- Job: a cross beam that carries the feet of two roof pillars on a small open-sided passenger cart. One serves the front pillars, an identical one the rear.
- Datum: the cart's centreline, and the top of the supports as height 0.
- Supports, each 40 mm wide: at 280 mm either side at the front, at 410 mm at the rear.
- A 4 mm plastic body panel lies on the beam, its underside at height 40 mm.
- Each pillar foot is clamped through panel and beam by two M8 bolts, at 495 and 535 mm from the centreline.
- At the front, two 4.8 mm tapping screws hold the panel at 200 mm either side.
- The panels leave 580 mm to each side.
- Load: a passenger pulling 300 N sideways, 1 m up a pillar.
- Salted roads; 200 a year.

The pull puts 300 N m into the beam outboard of its support, and the height between support and panel is exactly 40 mm. A 40 x 40 x 2 tube in S235 fills that height. At the bolt holes its section modulus drops to about 2,600 mm³, so the stress is 115 MPa, about half of yield.

The tube is sawn square to 1,140 mm, which passes the outer bolts by 35 mm and stays 10 mm inside the panels. A jig drills the rest. The four bolt holes are 12 mm, not 9: each takes a welded-in sleeve, because an M8 bolt tightened across a bare 2 mm tube would squash it.

Two 3.8 mm pilot holes go through the top wall only, for the panel screws. The rear beam doesn't use them, but with them one part serves both places. Paint keeps the salt off the outside only. The sawn ends are open and the bore is bare, so with paint alone the tube would rust from within. After painting, and before the panels go on, cavity wax is therefore sprayed in from both ends, by a lance that reaches the middle through the 12 mm free on either side of the sleeves.

The model, in FreeCAD:

```python
"""Pillar beam. X runs across the cart from its centreline; Z = 0 is the tube's middle, 20 mm above the supports."""

import FreeCAD as App
import Part
from FreeCAD import Vector

FRAME_TUBE = (40, 40, 2)
CRUSH_TUBE = (12, 1.5)  # welded in and dressed flush wherever an M8 bolt clamps across a frame tube
HALF = FRAME_TUBE[0] / 2
PILOT = 3.8
SIDES = (-1, 1)  # left, right


def drill(shape, d, points, reach=20):
    """Holes through points, reaching so far to either side."""
    return shape.cut([Part.makeCylinder(d / 2, 2 * reach, p - Vector(0, 0, reach)) for p in points])


def rounded_bar(w, h, r, x0, x1):
    """A solid bar along X with its long edges rounded."""
    bar = Part.makeBox(x1 - x0, w, h, Vector(x0, -w / 2, -h / 2))
    long_edges = [e for e in bar.Edges if e.BoundBox.XLength > (x1 - x0) / 2]
    return bar.makeFillet(r, long_edges)


def tube(stock, x0, x1):
    """A length of stock tube along X."""
    w, h, wall = stock
    outer = rounded_bar(w, h, 2 * wall, x0, x1)
    inner = rounded_bar(w - 2 * wall, h - 2 * wall, wall, x0, x1)
    return outer.cut(inner)


def both(x, y, z):
    """A point on the left and its image on the right."""
    return [(x, s * y, z) for s in SIDES]


COWL_TOP = 706
PILLAR_X = -120
FOOT_BOLT_Y = (495, 535)
PILLAR_BOLTS = [p for y in FOOT_BOLT_Y for p in both(PILLAR_X, y, COWL_TOP)]


def make_pillar_beam():
    beam = tube(FRAME_TUBE, -570, 570)  # the ends stay open for cavity wax, sprayed in after painting
    beam = drill(beam, CRUSH_TUBE[0], [Vector(y, 0, 0) for x, y, z in PILLAR_BOLTS], reach=30)
    beam = drill(beam, PILOT, [Vector(y, 0, HALF) for x, y, z in COWL_SCREWS])
    return beam


COWL_SCREWS = [(PILLAR_X, y, COWL_TOP) for y in (-200, 200)]

result = make_pillar_beam()
Part.show(result)
```
